Between a washer's gun and the hinge of a floor sweeper, this body must stiffen a 6 by 0.75 mm steel water tube against 15 N m and a 60 N push, and hold it in the gun against the thrust of water at 150 bar in an 11 mm seal bore, about 1,430 N; 20,000 a year. Along the tube from the hinge's axis, a brass tip 10.8 mm across runs from 191.5 to 225.5 mm, and the gun needs a 22 mm collar from 207.5 to 210 mm, a 16 mm neck down to 202 mm and below it a 22 mm land to 192.5 mm with a 5 mm front key. At the hinge a brass pivot, 13 to 15.8 mm across, leaves sideways toward a neck whose face is 10.8 mm from the tube's axis, with three 5.5 mm pegs, 2.3 mm high, at radius 13.8 mm, 60, 180 and 300 degrees behind the tube when it is in line with the neck, and a 7.5 mm lock pin at radius 25 mm, which must find a hole 25 and 95 degrees behind the tube.

Left bare, the steel tube would see about 1,030 MPa at 15 N m, so the body round it has to carry the bending. PA6-GF30 is moulded over tube, tip and pivot, which locks all three in.

Four webs, 2.6 mm thick in the bending plane and 2.4 mm across it, grow from 29 mm across at the hinge to 44 mm at the gun. The web in the bending plane alone sees about 44 MPa. Thirteen fins at a pitch of 16 mm tie the webs together. Their roots have a radius of 1.2 mm, because filled nylon cracks from a notch.

A sector plate 4.1 mm thick has two 7.9 mm lock holes, and arc slots in which the neck's pegs end the swing. Collar and land are moulded round the brass tip. Two grooves in the tip, 0.8 mm deep, pass the water's 1,430 N to the nylon at a pressure of about 28 MPa. Even if the gun grips only half of the collar, its root sees about 8 MPa in shear. Two pockets core out the key, with a web between them to brace its flanks. Small marks remain where props hold the tube central in the mould.

CAD program (CadQuery, mm):

```python
"""Lance."""

import math
import cadquery as cq

RIB_DRAFT = 0.6
WALL_DRAFT = 1.0
RIB_SLOPE = math.tan(math.radians(RIB_DRAFT))
FAR = 250
SWING = 70
BARREL_R = 18.5
CORD_ROOM = 1.45
PLUG_PLAY = 0.2
LEAD_IN = 0.5
SEAL_D, LIP_D, COLLAR_D, SHANK_D = 11, 10.1, 22, 16
TIP_D, SPIGOT_ROOM = SEAL_D - PLUG_PLAY, 1.35
SPIGOT_SEAL, SPIGOT_CONE, SPIGOT_COLLAR, SPIGOT_LAND, SPIGOT_L = (1.8, 5.5), 9, (15.5, 18), 23.5, 33
RAMP_ANGLE, RAMP_D, KEY_W, KEY_R, KEY_L = 35, 14.6, 5, 13.2, 7.5
KEY_POCKETS, KEY_POCKET, KEY_WEB = 2, (2, 1.6), 1.5  # in the lance's key
BARREL_X = (-16.7, -14.1, -10.9, -8.3)  # the faces of the neck's two flanges, from the sweeper's middle, as LANCE_X is; a wire clip between them holds the pivot
JOURNAL_D = 16
HEAD_BORE = 10
PEGS, PEG_D, PEG_H, PEG_R, PEG_ANGLE, PEG_PLAY = 3, 5.5, 2.3, 13.8, 60, 0.4
KNUCKLE_WIRE = 3
CLIP_GROOVE_D = 10.7
LOCK_R = 25
LOCK_ANGLE = 25
LOCK_HOLE_PLAY = 0.4
LOCK_NOSE_D = 7.5
LANCE_X, LANCE_L, LANCE_TUBE_D = -27.5, 225.5, 11
FINS, FIN_FIRST, FIN_PITCH, FIN_T, FIN_HALF = 13, -1.5, 16, 2.6, (15, 22.5)
FIN_CORNER, FIN_FRONT_R, FIN_REAR_ROUND = 0.92, 8.5, 0.86
WEB_T, WEB_END, ROOT_R = 2.6, -20, 1.2
SECTOR_X, SECTOR_R, SECTOR_EDGE = (6.4, 10.5), 35, -21
LINER_D = 6
TIP_L, TIP_ANCHORS, TIP_ANCHOR = 34, (14, 20), (0.8, 2.5)
PROP_BAYS, PROP_W, PROP_L = (3, 6, 9), 1.8, 4
PIVOT_ROOT_D, PIVOT_ROOT, PIVOT_COLLAR, PIVOT_ANCHOR_D, PIVOT_COVER = 13, -5, (4.5, 7.5), 12, 2.3
PIVOT_SEAL, PIVOT_WAIST, PIVOT_WAIST_D, PIVOT_END = (20.5, 24.2), (25.5, 29.5), 7.3, 32


def lathe(profile, plane="XZ", origin=(0, 0, 0)):
    """Revolves a profile of (radius, height) about the plane's y direction: Z for XZ, X for YX."""
    return cq.Workplane(plane, origin=origin).polyline(profile).close().revolve(360, (0, 0, 0), (0, 1, 0))


def tapered_block(origin, length, width, height, draft):
    """A block that stands on the origin along Y, with its length along Z, and narrows by the draft toward its end."""
    change = 2 * abs(height) * math.tan(math.radians(draft))
    return (
        cq.Workplane("ZX", origin=origin)
        .rect(length, width)
        .workplane(offset=height)
        .rect(length - change, width - change)
        .loft(ruled=True)
    )


def lozenge(low, high, ridge=0.0):
    """The section (Y, height) of a plate that is drawn along Y: thickest at the ridge, with draft toward both edges."""
    reach = 45
    fall = reach * RIB_SLOPE
    return [(ridge - reach, low + fall), (ridge, low), (ridge + reach, low + fall), (ridge + reach, high - fall), (ridge, high), (ridge - reach, high - fall)]


def drafted_plate(outline, low, high, normal="Z", ridge=0.0):
    """A plate of that outline between two heights along X or Z, whose faces have draft for a mould that opens along Y."""
    section = lozenge(low, high, ridge)
    if normal == "Z":
        blank = cq.Workplane("XY", origin=(0, 0, low - 1))
        envelope = cq.Workplane("YZ", origin=(-FAR, 0, 0)).polyline(section)
    else:
        blank = cq.Workplane("YZ", origin=(low - 1, 0, 0))
        envelope = cq.Workplane("XY", origin=(0, 0, -FAR)).polyline([(x, y) for y, x in section])
    return blank.placeSketch(outline).extrude(high - low + 2).intersect(envelope.close().extrude(2 * FAR))


def behind(radius, angle):
    """(Y, Z) of a point round the knuckle, so many degrees behind the lance."""
    return radius * math.sin(math.radians(angle)), radius * math.cos(math.radians(angle))


def groove(r, depth, middle, width):
    """The four corners of a groove in a rising outside profile."""
    return [(r, middle - width / 2), (r - depth, middle - width / 2), (r - depth, middle + width / 2), (r, middle + width / 2)]


def from_tip(points, tip, way):
    """Places a profile that is measured from a spigot's tip; way is the direction in which the tip points."""
    return [(r, tip - way * t) for r, t in points]


RAMP_START = SPIGOT_COLLAR[0] - (COLLAR_D - RAMP_D) / 2 / math.tan(math.radians(RAMP_ANGLE))
TIP_PROFILE = [(LIP_D / 2 - 0.4, 0), (LIP_D / 2, 0.8), (LIP_D / 2, SPIGOT_SEAL[0]), *[(SEAL_D / 2 - SPIGOT_ROOM, t) for t in SPIGOT_SEAL], (TIP_D / 2, SPIGOT_SEAL[1])]
COLLAR_PROFILE = [(TIP_D / 2, SPIGOT_CONE), (RAMP_D / 2, RAMP_START), *[(COLLAR_D / 2, t) for t in SPIGOT_COLLAR], (SHANK_D / 2, SPIGOT_COLLAR[1])]
LAND_PROFILE = [(SHANK_D / 2 + LEAD_IN, SPIGOT_LAND), (COLLAR_D / 2 - LEAD_IN, SPIGOT_LAND), (COLLAR_D / 2, SPIGOT_LAND + LEAD_IN), (COLLAR_D / 2, SPIGOT_L)]


def spigot_key(root, way, side):
    """The key on a spigot's land, which steers the head. It runs from its root toward the tip; side is its direction along Y."""
    origin = (0, side * (COLLAR_D / 2 - 1), root + way * KEY_L / 2)
    return tapered_block(origin, KEY_L, KEY_W, side * (KEY_R - COLLAR_D / 2 + 1), WALL_DRAFT)


CLIP_X = (BARREL_X[1] + BARREL_X[2]) / 2
PEG_ANGLES = [PEG_ANGLE + k * 360 / PEGS for k in range(PEGS)]


def pivot_profile():
    root, journal, seal = PIVOT_ROOT_D / 2, (JOURNAL_D - PLUG_PLAY) / 2, (HEAD_BORE - PLUG_PLAY) / 2
    shoulder = BARREL_X[3] - LANCE_X - 0.3
    buried = [(root, PIVOT_ROOT), (root, PIVOT_COLLAR[0]), (journal, PIVOT_COLLAR[0])]
    anchor = groove(journal, journal - PIVOT_ANCHOR_D / 2, (PIVOT_COLLAR[1] + SECTOR_X[1]) / 2, SECTOR_X[1] - PIVOT_COLLAR[1])
    clip = groove(journal, journal - CLIP_GROOVE_D / 2, CLIP_X - LANCE_X, KNUCKLE_WIRE + 0.2)
    step = [(journal, shoulder - LEAD_IN), (journal - LEAD_IN, shoulder), (seal, shoulder)]
    rings = [p for (a, b), depth in ((PIVOT_SEAL, CORD_ROOM - PLUG_PLAY / 2), (PIVOT_WAIST, seal - PIVOT_WAIST_D / 2)) for p in groove(seal, depth, (a + b) / 2, b - a)]
    return buried + anchor + clip + step + rings + [(seal, PIVOT_END - 1), (seal - LEAD_IN, PIVOT_END)]


def inlet_tip_profile():
    anchors = [p for t in TIP_ANCHORS for p in groove(TIP_D / 2, TIP_ANCHOR[0], t, TIP_ANCHOR[1])]
    return from_tip([*TIP_PROFILE, *anchors, (TIP_D / 2, TIP_L)], LANCE_L, 1)[::-1]


def fin_outline(half):
    corner = FIN_CORNER * half
    points = [(half, 0), (corner, corner), (0, half), (-corner, corner), (-half, 0), (-corner, -corner), (0, -half), (corner, -corner)]
    return (
        cq.Sketch()
        .polygon([*points, points[0]])
        .vertices(">>Y[-2]")
        .fillet(FIN_REAR_ROUND * half)
        .reset()
        .vertices(">>Y[1]")
        .fillet(FIN_FRONT_R)
        .reset()
    )


def sector_outline(edge=0.0):
    """The lock's sector plate behind the lance, from Y = edge."""
    corner = (math.sqrt(SECTOR_R**2 - SECTOR_EDGE**2), SECTOR_EDGE)
    outline = (
        cq.Workplane("XY")
        .polyline([(0, SECTOR_R), *[(edge, SECTOR_R - 0.1)] * bool(edge), (edge, 0), (0, SECTOR_EDGE - 0.5), corner])
        .threePointArc((SECTOR_R, 0), (0, SECTOR_R))
        .close()
    )
    return cq.Sketch().face(outline.val())


top = FIN_FIRST + (FINS - 1) * FIN_PITCH
web = cq.Sketch().face(
    cq.Workplane("XY")
    .moveTo(FIN_HALF[0] - 0.3, FIN_FIRST)
    .lineTo(FIN_HALF[1] - 0.3, top)
    .lineTo(0.3 - FIN_HALF[1], top)
    .lineTo(0.3 - FIN_HALF[0], FIN_FIRST)
    .spline([(0, WEB_END), (FIN_HALF[0] - 0.3, FIN_FIRST)], tangents=[(0, -1.1), (0, 1.1)], scale=False, includeCurrent=True)
    .close()
    .val()
)

root = [(COLLAR_D / 2, top), (LANCE_TUBE_D / 2, top), (LANCE_TUBE_D / 2, FIN_FIRST), (0, FIN_FIRST)]
lance = lathe([*from_tip([(0, SPIGOT_CONE), *COLLAR_PROFILE, (SHANK_D / 2, SPIGOT_LAND - LEAD_IN), *LAND_PROFILE], LANCE_L, 1), *root])
lance = lance.union(drafted_plate(web, -WEB_T / 2, WEB_T / 2, "X"))
lance = lance.union(cq.Workplane("XZ").placeSketch(web).extrude(WEB_T / 2 - 0.1, both=True))
for k in range(FINS):
    z = FIN_FIRST + k * FIN_PITCH
    half = FIN_HALF[0] + (FIN_HALF[1] - FIN_HALF[0]) * k / (FINS - 1)
    lance = lance.union(drafted_plate(fin_outline(half), z - FIN_T / 2, z + FIN_T / 2))


def is_root(edge):
    """The long edges where fins, webs and tube meet, whose middles lie well inside the fins' outlines."""
    middle = edge.Center()
    return (
        edge.Length() > WEB_T + 1
        and FIN_FIRST - FIN_T < middle.z < top
        and math.hypot(middle.x, middle.y) < FIN_HALF[0] - 1
    )


# The roots of fins, webs and tube are rounded, since the filled nylon cracks from a notch
lance = lance.edges().filter(is_root).fillet(ROOT_R)
lance = lance.union(spigot_key(top + 1, 1, -1))

# Pockets core the key out over the thick land, and the web between them braces its flanks
for k in range(KEY_POCKETS):
    z = top + 1 + KEY_L - (k + 1) * (KEY_POCKET[0] + KEY_WEB) + KEY_POCKET[0] / 2
    lance = lance.cut(tapered_block((0, -COLLAR_D / 2, z), *KEY_POCKET, COLLAR_D / 2 - KEY_R, -WALL_DRAFT))

# Marks of the mould's props, which keep the liner in the middle; they lie behind and on the right
for bay in PROP_BAYS:
    for x, y in ((-1, 1), (1, 1), (1, -1)):
        origin = (x * (WEB_T + PROP_W) / 2 + x * 0.1, y * WEB_T / 2, FIN_FIRST + (bay + 0.5) * FIN_PITCH)
        lance = lance.cut(tapered_block(origin, PROP_L, PROP_W, y * LANCE_TUBE_D / 2, -WALL_DRAFT))

# The hub is wider round the metal pivot
small, large = PIVOT_ROOT_D / 2 + PIVOT_COVER, JOURNAL_D / 2 + PIVOT_COVER
lance = lance.union(lathe([(0, PIVOT_ROOT - PIVOT_COVER - 0.5), (small - 2, PIVOT_ROOT - PIVOT_COVER), (small, PIVOT_ROOT), (small, 1), (large, 3), (large, SECTOR_X[1]), (0, SECTOR_X[1])], "YX"))

# Sector plate with its two lock holes
plate = drafted_plate(sector_outline(), SECTOR_X[0], SECTOR_X[1] + 1, "X")
plate = plate.union(drafted_plate(cq.Sketch().circle(BARREL_R), SECTOR_X[0], SECTOR_X[1] + 1, "X"))
lance = lance.union(plate)
room = cq.Workplane("YZ", origin=(SECTOR_X[1], 0, 0)).placeSketch(sector_outline(-WEB_T / 2 - 0.3)).extrude(FIN_HALF[1])
room = room.union(cq.Workplane("YZ", origin=(SECTOR_X[1], 0, 0)).circle(BARREL_R + 1.5).extrude(FIN_HALF[1]))
lance = lance.cut(room)
for angle in (LOCK_ANGLE, LOCK_ANGLE + SWING):
    r = (LOCK_NOSE_D + LOCK_HOLE_PLAY) / 2
    lance = lance.cut(lathe([(0, SECTOR_X[0] - 1), (r, SECTOR_X[0] - 1), (r, SECTOR_X[1] - 0.3), (r + 0.3, SECTOR_X[1]), (0, SECTOR_X[1])], "YX", (0, *behind(LOCK_R, angle))))

# the pegs' ways end the swing where a lock hole is in line with the pin
short = math.degrees(PEG_PLAY / 2 / PEG_R)
inner, outer = PEG_R - (PEG_D + PEG_PLAY) / 2, PEG_R + (PEG_D + PEG_PLAY) / 2
for angle in PEG_ANGLES:
    start, middle, end = [angle + turn for turn in (short, SWING / 2, SWING - short)]
    way = (
        cq.Workplane("YZ", origin=(SECTOR_X[1], 0, 0))
        .moveTo(*behind(outer, start))
        .threePointArc(behind(outer, middle), behind(outer, end))
        .tangentArcPoint(behind(inner, end), relative=False)
        .threePointArc(behind(inner, middle), behind(inner, start))
        .tangentArcPoint(behind(outer, start), relative=False)
        .close()
        .extrude(-PEG_H)
    )
    lance = lance.cut(way)

lance = lance.cut(lathe([(0, PIVOT_ROOT), *pivot_profile(), (0, PIVOT_END)], "YX"))
lance = lance.cut(lathe([(0, LANCE_L - TIP_L), *inlet_tip_profile(), (0, LANCE_L)]))
lance = lance.cut(cq.Workplane("XY").circle(LINER_D / 2).extrude(LANCE_L))

result = lance
```
